Four upright posts carry the head of a delivery robot: lid, lidar and top ring, about 12 kg. On each side, something must stop the two posts from leaning forward or back when the robot brakes or hits an edge.

- Posts: 15 mm square aluminium, 411 mm high, held by one screw at each end, 444 mm apart between centres, with flat outer faces in one plane.
- Each has two M5 threads in that face, 340 mm apart in height; both posts are alike.
- Load: the head at 3 g, 350 N lengthwise either way, shared by two sides.
- Hands and cables must still pass between the posts.
- Dry, inside the body. 100 a year.

Each side takes about 175 N, in either direction. A flat cross does this with little metal: whichever way the posts lean, one diagonal pulls.

The head pushes at the posts' tops, 411 mm up, but the brace grips them only 340 mm apart in height. If the posts' ends count as hinges, the pulling diagonal, 559 mm long, carries 175 × 411 ÷ 340 × 559 ÷ 444 = 266 N. I make it 15 mm wide, like the posts, from 2 mm 5052 sheet. At its 6 mm hole 18 mm² remain, so the stress is 15 MPa. The other diagonal would buckle at some 90 N, which doesn't matter, since it isn't needed.

A full panel would be stiffer, but would close the way for hands and cables. Two separate straps would need an extra joint where they cross.

The part is only laser cut, without bends. Its inner corners at the crossing have 8 mm radii, and the 6 mm holes leave the M5 screws 1 mm for the posts' tolerance.

The part in build123d (millimetres):

```python
"""Side brace."""

from functools import cache
from build123d import *

POSTS = [(x, y) for y in (-222, 222) for x in (-136, 136)]
SIDE_BRACE_H = 340
BRACE_W = 15
SHEET_T = 2
CUT = Mode.SUBTRACT
QUADRANTS = [(1, 1), (-1, 1), (-1, -1), (1, -1)]


def circles(points, d):
    with Locations(*points):
        Circle(d / 2, mode=CUT)


SIDE_BRACE = (2 * POSTS[-1][1], SIDE_BRACE_H)


def brace_corners(span, high):
    return [(sx * span / 2, sy * high / 2) for sx, sy in QUADRANTS]


def brace(span, high):
    """A cross between two posts, of which one diagonal always pulls."""
    with BuildPart() as cross:
        with BuildSketch() as plate:
            for corner in brace_corners(span, high)[:2]:
                SlotCenterPoint((0, 0), corner, BRACE_W)
            fillet(plate.vertices().sort_by_distance((0, 0, 0))[:4], 8)
            circles(brace_corners(span, high), 6)
        extrude(amount=SHEET_T)
    return cross.part


@cache
def make_side_brace():
    return brace(*SIDE_BRACE)


result = make_side_brace()
```
